- Carries one driven wheel of a 39 kg rover and joins it to its gearmotor.
- Datum: inner face of the inner bearing, z outward.
- Two ball bearings, bore 12, at z = 0 to 10 and 30 to 40, with a loose spacer between them. Nothing that turns may touch them beyond 18 mm diameter.
- A seal sleeve fills z = 40 to 45.
- Aluminium wheel hub: bore 12 with a 4 mm keyway, z = 45 to 74. It must be clamped endways against the sleeve.
- Motor shaft: 8 mm, tip at z = −3, with a 3 mm key from z = −17 to −4 that stands 1.2 proud. The motor's pilot ends at z = −19, and the bore round it is 25.
- Tyre load: 850 N at z = 76 in a drop. Torque: 9 N·m, 15 at peak.
- Four a year.

Bending at the outer bearing decides the steel: 850 N × 41 mm on a 12 mm shaft gives 205 MPa. C45 bears that. It is turned, keyed and ground.

The inner end grows to a head, 17 mm across and 17 long. Its shoulder stops the inner bearing and touches only the inner ring. An 8 mm socket, 15 deep, takes the motor shaft with 1 mm to spare at its tip, so the motor gets no thrust. The motor's key stands in a 3 mm slot through one wall of the head, open at the end, so the motor slides in and out.

At the wheel a closed 4 × 20 keyway drives the hub. At 15 N·m the key presses about 100 MPa into the aluminium. The axle ends 0.5 mm inside the hub's face, so that a washer on its M5 thread clamps hub, sleeve, bearings and spacer into one stack.

The part in CadQuery (millimetres):

```python
"""Axle."""

import cadquery as cq

PITCH = {2: 0.4, 2.5: 0.45, 3: 0.5, 4: 0.7, 5: 0.8, 6: 1, 6.35: 1.27, 22: 1, 25: 1.5, 25.4: 0.794}
LEAD = 0.4  # lead-in chamfer
KEY_SINK = {2: 1.2, 3: 1.8, 4: 2.5, 5: 3, 6: 3.5}  # DIN 6885: depth in the shaft by the key's width
BEARING_X = 289
AXLE_D, AXLE_HEAD_D, AXLE_HEAD_L, AXLE_SOCKET, AXLE_KEY_X = 12, 17, 17, 15, 349
AXLE_KEY = (4, 20)
HUB_X = 334
HUB_L = 29
WHEEL_MOTOR = dict(shaft=(8, 18), key=(3, 4, 17))
MOTOR_KEY = WHEEL_MOTOR["key"][0]


def turned(profile):
    """A turned piece from its half section of (radius, z) points."""
    return cq.Workplane("XZ").polyline(profile).close().revolve(360, (0, 0, 0), (0, 1, 0))


def drill(d, depth, z, lead):
    """Tool for a blind hole going up from z, with a lead-in chamfer."""
    r = d / 2
    return turned([(0, z), (r + lead, z), (r, z + lead), (r, z + depth), (0, z + depth + 0.3 * d)])


def tap(m, depth, z):
    """Tool for a blind tapped hole going down from z."""
    core = round(m - PITCH[m], 2) / 2
    floor = depth + 2 * PITCH[m]
    return turned([
        (0, z), (m / 2, z), (m / 2, z - depth),
        (core, z - depth), (core, z - floor), (0, z - floor - 0.6 * core),
    ])


def key_seat(d, key, z):
    """Tool for a closed keyway at +x of a shaft."""
    width, length = key
    return (
        cq.Workplane("YZ", origin=(d / 2 - KEY_SINK[width], 0, z))
        .slot2D(length, width, 90)
        .extrude(width)
    )


AXLE_SLOT = -AXLE_HEAD_L - MOTOR_KEY, AXLE_SOCKET - AXLE_HEAD_L - MOTOR_KEY / 2  # the motor's key stands in a slot through the wall

head, end, bore = -AXLE_HEAD_L, HUB_X + HUB_L - 0.5 - BEARING_X, WHEEL_MOTOR["shaft"][0]

axle = turned([
    (0, head),
    (AXLE_HEAD_D / 2 - LEAD, head),
    (AXLE_HEAD_D / 2, head + LEAD),
    (AXLE_HEAD_D / 2, -LEAD),
    (AXLE_HEAD_D / 2 - LEAD, 0),
    (AXLE_D / 2, 0),
    (AXLE_D / 2, end - LEAD),
    (AXLE_D / 2 - LEAD, end),
    (0, end),
])
motor_key_slot = (
    cq.Workplane("YZ", origin=(0, 0, sum(AXLE_SLOT) / 2))
    .slot2D(AXLE_SLOT[1] - AXLE_SLOT[0] + MOTOR_KEY, MOTOR_KEY, 90)
    .extrude(AXLE_HEAD_D)
)

result = (
    axle
    .cut(drill(bore, AXLE_SOCKET, head, LEAD))
    .cut(motor_key_slot)
    .cut(key_seat(AXLE_D, AXLE_KEY, AXLE_KEY_X - BEARING_X))
    .cut(tap(5, 12, end))
)
```
